In a window motor, this piece carries brushes, suppression parts, sensor board and plug. Heights run from the housing's neck toward the can; x and y from the shaft.

- Clamped between neck (0) and can flange (6). Can inside: radius 18.4 mm, flats 26.2 apart. Neck mouth: radius 17.55, flats 24.5 apart, 3.2 deep.
- A rubber ring, 1.25 x 1.6 mm, seals each side, with a 1 mm gap in the can and a rebate round the neck's mouth: radius 19.1, flats 27.6 apart, 1.25 deep.
- Screw posts, 8 mm across, at (±22, ±10), hollowed to radius 20.55. A key beside each, hollowed alike, spans 32° to 43° from the x axis and takes the band's ribs. Magnets start at 13.5.
- Commutator 12.4 mm across; its 15 mm hooks start at 9.4.
- Two brushes 4 x 4.5 x 6, sprung radially; two chokes 5 x 9; a 1 mm board on the neck's side.
- Plug parallel to the shaft: tabs at x -33.4 up to 15, pins at x -39 up to 13.5. Six brass terminals.
- -40 to +85 °C. 1,000,000 a year.

The terminals need insulation, a firm hold and a tight exit, so PBT-GF30 is moulded round them. Every feature lies along the shaft, and the mould needs no slides.

A band 6 mm high fills the gap between neck and can. From it a spigot enters each side and carries a seal. The band and the can's spigot have 0.15 mm of play, and four small ribs on each crush to centre the holder.

The brush guides are 4.2 mm wide, for 0.1 mm of play a side. Lips 1 mm thick keep the brushes down. Steel rising through slots in the floor forms the lips' undersides. The guides end at 8.7, below the commutator's hooks. The chokes stand in sockets 2 mm deep, and two pegs locate the board.

An arm 11.4 mm wide passes between the posts, which leave 12. It ends in a shroud beside the can, 19 mm high, so the tabs and pins stay recessed.

The model, in FreeCAD:

```python
"""Brush holder."""

import FreeCAD as App
import Part
from FreeCAD import Vector
import math

DRAFT = 1
REGISTER_PLAY, CRUSH, CRUSH_D = 0.15, 0.04, 1.2  # a register is clear all round, and centred by ribs that crush
BAND_H = 6
SHEET = 1.6  # one thickness throughout, though a drawn flange thickens
CAN_R, CAN_FLAT, CAN_CORNER = 20, 14.7, 4.5
COMMUTATOR_R = 6.2
GLUE = 0.05
BAND_OUT, FLOOR = 0.4, 3
SEAL_GAP = 1
SPIGOT = -SHEET - SEAL_GAP  # offsets from the can's outside
TUB = SPIGOT - 1.2
REGISTER_TOP, SPIGOT_TOP, SPIGOT_DOWN = 11.3, 13.1, 2  # the magnets' ends keep the seal on its spigot
CRUSH_ANGLES = (36, 144, 216, 324)
SHROUD_X, SHROUD_STEP, SHROUD_HALF, SHROUD_TOP, SHROUD_WALL = (-42.6, -29), -38, 10, 19, 1.2
ARM_HALF, ARM_FROM = 5.7, -32
BRUSH_W = 4
BRUSH_H = 4.5
BRUSH_PLAY = 0.1
GUIDE_X, GUIDE_WALL, LIP, LIP_X = (6.7, 15.9), 1.2, 1, (8, 13)
GUIDE_TOP = FLOOR + BRUSH_H + 2 * BRUSH_PLAY + LIP
CHOKE_D = 5
CHOKE_Z = 1
CHOKES = [(-8.8, 7.6), (8.8, -7.6)]
BLADE_X, BLADE_W, BLADE_T, BLADE_Y, BLADE_TOP = -33.4, 2.8, 0.8, 4.4, 15  # 2.8 x 0.8 tabs to ISO 8092
TAB_X, TAB_W, TAB_TOP = -13.3, 2, 11
PIN_X, PIN_T, PIN_PITCH, PIN_TOP, PIN_POINT = -39, 0.63, 2.54, 13.5, 0.15  # 0.63 square pins for MQS sockets
RUN_W, PIN_RUN = 0.95, 1.3
PIN_YS = [(k - 1.5) * PIN_PITCH for k in range(4)]
LEG_X = -14.8
LEG_END = -4.1
PEG_D = 2
PEGS = [(11.5, 7), (11.5, -7)]
PLAY = 0.2

ORIGIN, X, Z = Vector(0, 0, 0), Vector(1, 0, 0), Vector(0, 0, 1)


def can_section(out=0, z=0):
    """The can's outline, grown by out."""
    r, flat, corner = CAN_R + out, CAN_FLAT + out, CAN_CORNER + out
    y = flat - corner
    x = math.sqrt((r - corner)**2 - y**2)
    angle = math.degrees(math.atan2(y, x))
    return Part.Wire([
        Part.makeCircle(r, Vector(0, 0, z), Z, -angle, angle),
        Part.makeCircle(corner, Vector(x, y, z), Z, angle, 90),
        Part.makeLine(Vector(x, flat, z), Vector(-x, flat, z)),
        Part.makeCircle(corner, Vector(-x, y, z), Z, 90, 180 - angle),
        Part.makeCircle(r, Vector(0, 0, z), Z, 180 - angle, 180 + angle),
        Part.makeCircle(corner, Vector(-x, -y, z), Z, 180 + angle, 270),
        Part.makeLine(Vector(-x, -flat, z), Vector(x, -flat, z)),
        Part.makeCircle(corner, Vector(x, -y, z), Z, 270, 360 - angle),
    ])


def rounded(points, corner):
    """The edges of a path through the points, with its corners rounded."""
    edges, start = [], points[0]
    for before, at, after in zip(points, points[1:], points[2:]):
        back, on = (before - at).normalize(), (after - at).normalize()
        half = back.getAngle(on) / 2
        reach = corner / math.tan(half)
        first, last = at + back * reach, at + on * reach
        middle = at + (back + on).normalize() * (corner / math.sin(half) - corner)
        edges += [Part.makeLine(start, first), Part.Arc(first, middle, last).toShape()]
        start = last
    return [*edges, Part.makeLine(start, points[-1])]


def outline(*points, corner=0, z=0):
    points = [Vector(x, y, z) for x, y in points]
    if not corner:
        return Part.makePolygon([*points, points[0]])
    edges = rounded([*points, *points[:2]], corner)[1:-1]
    closing = Part.makeLine(edges[-1].lastVertex().Point, edges[0].firstVertex().Point)
    return Part.Wire([*edges, closing])


def narrowing(z0, z1, taper):
    return abs(z1 - z0) * math.tan(math.radians(taper))


def can(out, z0, z1, taper=0):
    """The can's outline, grown by out, at z0, run up or down to z1 and narrowing by taper."""
    if not taper:
        return Part.Face(can_section(out, z0)).extrude(Vector(0, 0, z1 - z0))
    return Part.makeLoft([can_section(out, z0), can_section(out - narrowing(z0, z1, taper), z1)], True, True)


def disc(d, at, z0, z1, taper=0):
    low, height = Vector(*at, min(z0, z1)), abs(z1 - z0)
    if not taper:
        return Part.makeCylinder(d / 2, height, low)
    radii = [d / 2, d / 2 - narrowing(z0, z1, taper)]
    if z1 < z0:
        radii.reverse()
    return Part.makeCone(*radii, height, low)


def frustum(low, z0, high, z1):
    """The solid between two rectangles, each given as x0, x1, y0, y1."""
    if z1 < z0:
        low, z0, high, z1 = high, z1, low, z0
    x0, x1, y0, y1 = low
    u0, u1, v0, v1 = high
    # A wedge narrows along y, so it is made lying down
    return Part.makeWedge(x0, z0, -y1, -v1, u0, x1, z1, -y0, -v0, u1).rotated(ORIGIN, X, 90)


def oblong(x0, x1, y0, y1, z0, z1, taper=0, corner=0):
    inset = narrowing(z0, z1, taper)
    u0, u1, v0, v1 = x0 + inset, x1 - inset, y0 + inset, y1 - inset
    if not corner:
        return frustum((x0, x1, y0, y1), z0, (u0, u1, v0, v1), z1)
    start = outline((x0, y0), (x1, y0), (x1, y1), (x0, y1), corner=corner, z=z0)
    end = outline((u0, v0), (u1, v0), (u1, v1), (u0, v1), corner=corner - inset, z=z1)
    return Part.makeLoft([start, end], True, True)


def drafted(prism, *section):
    """The section at the parting, drafted down to the band's foot and up to its top."""
    return prism(*section, FLOOR, 0, DRAFT).fuse(prism(*section, FLOOR, BAND_H, DRAFT))


def crush_ribs(rib, r):
    """Copies of the rib that stand CRUSH proud of a seat of radius r."""
    # Set out on the far side, so that the cones' seams are buried in the wall
    rib = rib.translated(Vector(-(r + CRUSH - CRUSH_D / 2), 0, 0))
    return [rib.rotated(ORIGIN, Z, a + 180) for a in CRUSH_ANGLES]


def make_power_terminal():
    left, right, base = BLADE_X - BLADE_W / 2, BLADE_X + BLADE_W / 2, FLOOR + 0.1
    profile = outline(
        (left, base + 1.2), (right - 0.5, base), (TAB_X + TAB_W / 2, base), (TAB_X + TAB_W / 2, TAB_TOP), (TAB_X - TAB_W / 2, TAB_TOP),
        (TAB_X - TAB_W / 2, base + TAB_W), (right, base + TAB_W), (right, BLADE_TOP - 1.2), (right - 0.6, BLADE_TOP), (left + 0.6, BLADE_TOP), (left, BLADE_TOP - 1.2),
        corner=BLADE_T / 2,
    )
    return Part.Face(profile).extrude(Vector(0, 0, BLADE_T))


def beside(edge, gap):
    """The edge, moved sideways by gap."""
    first, last = edge.FirstParameter, edge.LastParameter
    a, b, c = [edge.valueAt(u) + edge.tangentAt(u).cross(Vector(0, 0, gap)) for u in (first, (first + last) / 2, last)]
    if isinstance(edge.Curve, Part.Line):
        return Part.makeLine(a, c)
    return Part.Arc(a, b, c).toShape()


def make_signal_terminal():
    """A stiff run inside the moulding, which narrows to the pin."""
    half, root = PIN_T / 2, BAND_H - 1
    side, foot = RUN_W / 2, LEG_END + RUN_W / 2
    path = rounded(
        [Vector(x, z, 0) for x, z in ((PIN_X, root), (PIN_X, FLOOR + 0.5), (ARM_FROM, PIN_RUN), (LEG_X, PIN_RUN), (LEG_X, foot))],
        0.8,
    )
    top_end = Part.Arc(Vector(PIN_X - side, root, 0), Vector(PIN_X, root + side, 0), Vector(PIN_X + side, root, 0)).toShape()
    leg_end = Part.Arc(Vector(LEG_X - side, foot, 0), Vector(LEG_X, LEG_END, 0), Vector(LEG_X + side, foot, 0)).toShape()
    run = Part.Wire([
        *[beside(edge, side) for edge in path],
        leg_end,
        *[beside(edge, -side) for edge in reversed(path)],
        top_end,
    ])
    flank = [(half, root), (half, PIN_TOP - 4 * PIN_POINT), (half - PIN_POINT, PIN_TOP)]
    pin = outline(*[(PIN_X + x, z) for x, z in flank], *[(PIN_X - x, z) for x, z in flank[::-1]])
    thick = Vector(0, 0, PIN_T)
    terminal = Part.Face(run).extrude(thick).fuse(Part.Face(pin).extrude(thick))
    for face, way in ((0, 1), (PIN_T, -1)):  # the coined lead-in
        corners = [(PIN_TOP - 4 * PIN_POINT, face), (PIN_TOP, face), (PIN_TOP, face + way * PIN_POINT)]
        wedge = Part.makePolygon([Vector(0, y, z) for y, z in [*corners, corners[0]]])
        terminal = terminal.cut(Part.Face(wedge).extrude(Vector(PIN_X - 1, 0, 0)))
    return terminal


def terminals():
    power = make_power_terminal().rotated(ORIGIN, X, 90)
    signal = make_signal_terminal().rotated(ORIGIN, X, 90)
    return (
        [power.translated(Vector(0, y + BLADE_T / 2, 0)) for y in (BLADE_Y, -BLADE_Y)]
        + [signal.translated(Vector(0, y + PIN_T / 2, 0)) for y in PIN_YS]
    )


def shroud(inset, z0, z1):
    wide = oblong(SHROUD_STEP + inset, SHROUD_X[1] - inset, inset - SHROUD_HALF, SHROUD_HALF - inset, z0, z1, DRAFT / 2, 0.5)
    narrow = oblong(
        SHROUD_X[0] + inset, SHROUD_STEP + 3, inset + 0.6 - SHROUD_HALF, SHROUD_HALF - 0.6 - inset, z0, z1, DRAFT / 2, 1.5 - inset / 2
    )
    return wide.fuse(narrow)


def lip_slots():
    """The steel that rises through the floor to form the undersides of the guides' lips."""
    half = BRUSH_W / 2 + BRUSH_PLAY
    low, high = [(LIP_X[0] - lean, LIP_X[1] + lean, half - LIP - lean, half) for lean in (0.4, 0)]
    slot = frustum(low, 0, high, GUIDE_TOP - LIP)
    pair = [slot, slot.rotated(Vector(sum(LIP_X) / 2, 0, 0), Z, 180)]
    return pair + [slot.rotated(ORIGIN, Z, 180) for slot in pair]


def holder_body():
    half = BRUSH_W / 2 + BRUSH_PLAY
    body = drafted(can, BAND_OUT)
    # Spigots for the can and the neck
    body = body.fuse(can(-SHEET - REGISTER_PLAY, BAND_H, REGISTER_TOP, DRAFT / 2))
    for rib in crush_ribs(disc(CRUSH_D, (0, 0), BAND_H, REGISTER_TOP, DRAFT / 2), CAN_R - SHEET):
        body = body.fuse(rib)
    for rib in crush_ribs(drafted(disc, CRUSH_D, (0, 0)), CAN_R + BAND_OUT + REGISTER_PLAY):
        body = body.fuse(rib)
    body = body.fuse(can(SPIGOT, REGISTER_TOP, SPIGOT_TOP))
    body = body.fuse(can(SPIGOT, 0, -SPIGOT_DOWN).cut(can(TUB, 0, -SPIGOT_DOWN)))
    body = body.cut(can(TUB, SPIGOT_TOP, FLOOR, DRAFT))
    # Arm and connector
    body = body.fuse(drafted(oblong, ARM_FROM, -CAN_R + 2, -ARM_HALF, ARM_HALF))
    body = body.fuse(shroud(0, FLOOR, SHROUD_TOP))
    low = (ARM_FROM - 1, SHROUD_X[1] - 0.2, -ARM_HALF - 0.3, ARM_HALF + 0.3)
    high = (SHROUD_X[0] + 0.5, SHROUD_X[1], 0.6 - SHROUD_HALF, SHROUD_HALF - 0.6)
    body = body.fuse(frustum(low, 0, high, FLOOR))
    body = body.cut(shroud(SHROUD_WALL, SHROUD_TOP, BAND_H))
    catch = [  # catch for the plug's latch
        (SHROUD_HALF - 0.5, FLOOR), (SHROUD_HALF + 1.2, FLOOR), (SHROUD_HALF + 1.2, FLOOR + 1), (SHROUD_HALF - 0.5, FLOOR + 4)
    ]
    catch = Part.makePolygon([Vector(BLADE_X - 2.5, y, z) for y, z in [*catch, catch[0]]])
    body = body.fuse(Part.Face(catch).extrude(Vector(4, 0, 0)))
    # Brush guides
    block = oblong(-GUIDE_X[1] - 1, TAB_X + TAB_W, -ARM_HALF - 0.1, ARM_HALF + 0.1, FLOOR, GUIDE_TOP, DRAFT)
    body = body.fuse(block.common(can(SPIGOT - 0.3, FLOOR, GUIDE_TOP, DRAFT)))
    guide = oblong(GUIDE_X[0], GUIDE_X[1] + 1, -half - GUIDE_WALL, half + GUIDE_WALL, FLOOR, GUIDE_TOP, DRAFT)
    body = body.fuse(guide).fuse(guide.rotated(ORIGIN, Z, 180))
    for x0, x1, w in ((0, LIP_X[0], half), (LIP_X[0], LIP_X[1], half - LIP), (LIP_X[1], GUIDE_X[1], half)):
        slot = oblong(x0, x1, -w, w, FLOOR, GUIDE_TOP)
        body = body.cut(slot).cut(slot.rotated(ORIGIN, Z, 180))
    for slot in lip_slots():
        body = body.cut(slot)
    body = body.cut(disc(2 * COMMUTATOR_R + 0.8, (0, 0), 0, FLOOR))
    for at in CHOKES:
        body = body.cut(disc(CHOKE_D + 2 * GLUE, at, CHOKE_Z, FLOOR))
    for at in PEGS:
        body = body.fuse(disc(PEG_D + 1.4, at, 0, -SPIGOT_DOWN))
        body = body.fuse(disc(PEG_D - PLAY, at, -SPIGOT_DOWN, LEG_END + 0.5))
    return body


result = holder_body()
for terminal in terminals():
    result = result.cut(terminal)
result = result.removeSplitter()
Part.show(result)
```
